Two plates, above and below, carry the jaws of a gripper ahead of its cylinder. Measure forward from the step on the cylinder body, and sideways from the centre line.

- **Body:** a flat neck, 36 mm wide, from 0 to 11 mm. Beyond the step the body stands 2.7 mm higher. M5 countersunk screws at 6 mm, 9.5 mm either side.
- **Spacer post:** M4 countersunk screw at 45 mm, on the centre line.
- **Jaw pivot pins:** 6 mm, at 57.5 mm, 6.75 mm either side. Each end, chamfered by 0.3 mm, reaches 1.4 mm past the plate's inner face and takes an M4 button-head screw from outside.
- **Customer's bracket:** M5 screws at 19 and 34 mm, 14 mm either side.
- **Jaws:** swing from 67 mm onward.

Link pins pass 0.5 mm from the inner face. Each pivot can load a plate with 800 N, sideways in the plate's own plane. Plastic dust, some damp. We need 10,000 a year.

A flat part with many holes, 10,000 times a year, is a stamping. I use S355, nickel plated, 2.66 mm thick, so the plate lies level with the body.

The pivot pins sit in 6 mm seats, 1.4 mm deep, milled after stamping so that their positions are exact. The floor left is 1.26 mm. The pin stands on it and its screw pulls against it, so tightening cannot pinch the jaw. Less the chamfers of seat and pin, 6 × 0.8 mm of seat wall carries the 800 N, at about 170 MPa.

The bracket's holes are tapped M5 directly in the plate, a little over three turns. Their screws must end flush inside. Two plain 4.2 mm holes lie between them.

The plate is 63 mm long and narrows on 40 mm radii to a 22 mm nose, 3 mm ahead of the seats and clear of the jaws. It is symmetrical about its centre line, so one piece turned over serves both sides.

The part in OpenSCAD (millimetres):

```openscad
// Side plate.

$fn = 96;

eps = 0.01;

M4_CLEAR = 4.5;
M5 = 5;
M5_CORE = 4.2;
M5_CLEAR = 5.5;
LEAD = 0.3;  // lead-in chamfer of holes and shaft ends
M5_SINK_D = 5.4;
NECK_W = 36;
PLATE_T = 2.66;
PLATE_L = 63;
PLATE_W = NECK_W;
PLATE_GAP = 0.5;
NOSE_W = 22;
NOSE_R = 40;
PLATE_CORNER = 1.4;
PLATE_EDGE = 0.4;
// M5 countersunk screws into the neck
FIX_X = -6;
FIX_PITCH = 19;
FIX_SINK_D = 9.5;
// M4 countersunk screw into the post
POST_X = -45;
POST_SINK_D = 8.2;
// four M5 holes for accessories, and two plain holes between them
GRID_XS = [-19, -34];
GRID_ACROSS = 28;
PIVOT_X = -57.5;
PIVOT_PITCH = 13.5;
// each end of the pin is screwed to the floor of a seat in the plate
PIVOT_D = 6;
PIVOT_SEAT_L = 1.4;
NOSE_X = -PLATE_GAP - PLATE_L;
NOSE_L = sqrt(pow(NOSE_R, 2) - pow(NOSE_R - (PLATE_W - NOSE_W) / 2, 2));
FIX_HOLES = [for (s = [-1, 1]) [FIX_X, s * FIX_PITCH / 2]];
GRID_HOLES = [for (x = GRID_XS, s = [-1, 1]) [x, s * GRID_ACROSS / 2]];
PLAIN_HOLES = [for (x = GRID_XS) [x, 0]];
PIVOT_HOLES = [for (s = [-1, 1]) [PIVOT_X, s * PIVOT_PITCH / 2]];

NOSE_STEPS = 24;
EDGE_STEPS = 10;

// The outline with rounded corners, drawn in by inset.
module plate_outline(inset = 0) {
    nose_angle = asin(NOSE_L / NOSE_R);
    side = concat(
        [[-PLATE_GAP, PLATE_W / 2]],
        [for (i = [0 : NOSE_STEPS])
            let (a = nose_angle * i / NOSE_STEPS)
            [NOSE_X + NOSE_L - NOSE_R * sin(a), PLATE_W / 2 - NOSE_R + NOSE_R * cos(a)]]
    );
    offset(r = PLATE_CORNER - inset)
        offset(delta = -PLATE_CORNER)
            polygon(concat(side, [for (i = [len(side) - 1 : -1 : 0]) [side[i][0], -side[i][1]]]));
}

// The plate without holes, its top edge rounded.
module blank() {
    hull() {
        linear_extrude(PLATE_T - PLATE_EDGE) plate_outline();
        for (i = [1 : EDGE_STEPS]) {
            a = 90 * i / EDGE_STEPS;
            translate([0, 0, PLATE_T - PLATE_EDGE * (1 - sin(a)) - eps])
                linear_extrude(eps) plate_outline(PLATE_EDGE * (1 - cos(a)));
        }
    }
}

module hole(d) {
    translate([0, 0, -eps]) cylinder(d = d, h = PLATE_T + 2 * eps);
}

// A through hole with a 90 degree countersink in the top face.
module countersunk_hole(d, sink_d) {
    depth = (sink_d - d) / 2;
    hole(d);
    translate([0, 0, PLATE_T - depth])
        cylinder(r1 = d / 2, r2 = sink_d / 2 + eps, h = depth + eps);
}

// A through hole with a chamfered seat for the pin in the bottom face.
module pivot_hole() {
    hole(M4_CLEAR);
    translate([0, 0, -eps]) {
        cylinder(d = PIVOT_D, h = PIVOT_SEAT_L + eps);
        cylinder(r1 = PIVOT_D / 2 + LEAD + eps, r2 = PIVOT_D / 2, h = LEAD + eps);
    }
}

difference() {
    blank();
    for (p = FIX_HOLES) translate(p) countersunk_hole(M5_CLEAR, FIX_SINK_D);
    translate([POST_X, 0]) countersunk_hole(M4_CLEAR, POST_SINK_D);
    for (p = GRID_HOLES) translate(p) countersunk_hole(M5, M5_SINK_D);
    for (p = PLAIN_HOLES) translate(p) hole(M5_CORE);
    for (p = PIVOT_HOLES) translate(p) pivot_hole();
}
```
